- Locks a 60 mm joint pin in a rock grapple, so that it can neither slide out nor turn.
- Six joints on each grapple use it: 240 a year.
- Datum: the steel plate's face from which the pin emerges. The collar is fixed there for good; the pin must come out in the yard.
- Pin: 59.8 mm across, with a 13 mm hole straight through it, centred 22 mm from the datum.
- An M12 bolt, 110 mm long, with a locknut 14.4 mm high, goes through that hole. Head and nut need flat seats of 24 mm.
- Load: the greased joint drags the pin round with up to 0.8 kN m.
- Painted, outdoors, often under water.

A ring welded to the plate and one bolt through ring and pin do the whole job. The ring is turned from S355 tube, 95 mm outside and 35 mm wide, then cross-drilled.

The drag of 0.8 kN m reaches the bolt as about 13 kN at each side of the pin. The 15 mm of wall left under each seat bears that at about 73 MPa.

The bore is 60.5 mm, 0.7 mm over the pin, so that slight shrinkage in welding does not nip it. At the foot, the outside is cut back by a 7 mm bevel. The weld fills this and lies flush, where an outside fillet would climb toward the bolt's head. The bolt's seats begin 10 mm from the plate, 3 mm above the weld.

The seats are spot-faced 2 mm deep into the round, just enough for a full flat of 24 mm. Between them the bolt clamps 91 mm, which leaves enough thread for the locknut.

The part in CadQuery (millimetres):

```python
"""Foot collar."""

import cadquery as cq

FOOT_PIN_D = 60
FOOT_COLLAR = (95, 35)  # outside, width
COLLAR_GROOVE = 7  # at the foot of every collar and boss: its weld lies flush in it, 3 or more short of the bolt's seats
COLLAR_PLAY = 0.5
CROSS_HOLE_D, CROSS_HOLE_EDGE, SEAT_D, SEAT_DEPTH = 13, 13, 24, 2  # for an M12 bolt, that far from the collar's free face
LEAD_IN = 1


def boss_section(bore, outside, width):
    """A ring that is welded on at z = 0, in a groove."""
    r, b, c = bore / 2, outside / 2, LEAD_IN
    return [(r + c, 0), (b - COLLAR_GROOVE, 0), (b, COLLAR_GROOVE), (b, width - c), (b - c, width), (r + c, width), (r, width - c), (r, c)]


outside, width = FOOT_COLLAR
collar = (
    cq.Workplane("XZ")
    .polyline(boss_section(FOOT_PIN_D + COLLAR_PLAY, outside, width))
    .close()
    .revolve(360, (0, 0, 0), (0, 1, 0))
)

cross_hole = (
    cq.Workplane("YZ", origin=(0, 0, width - CROSS_HOLE_EDGE))
    .circle(CROSS_HOLE_D / 2)
    .extrude(outside, both=True)
)
collar = collar.cut(cross_hole)

for side in (-1, 1):
    seat = (
        cq.Workplane("YZ", origin=(side * (outside / 2 - SEAT_DEPTH), 0, width - CROSS_HOLE_EDGE))
        .circle(SEAT_D / 2)
        .extrude(side * SEAT_DEPTH)
    )
    collar = collar.cut(seat)

result = collar
```
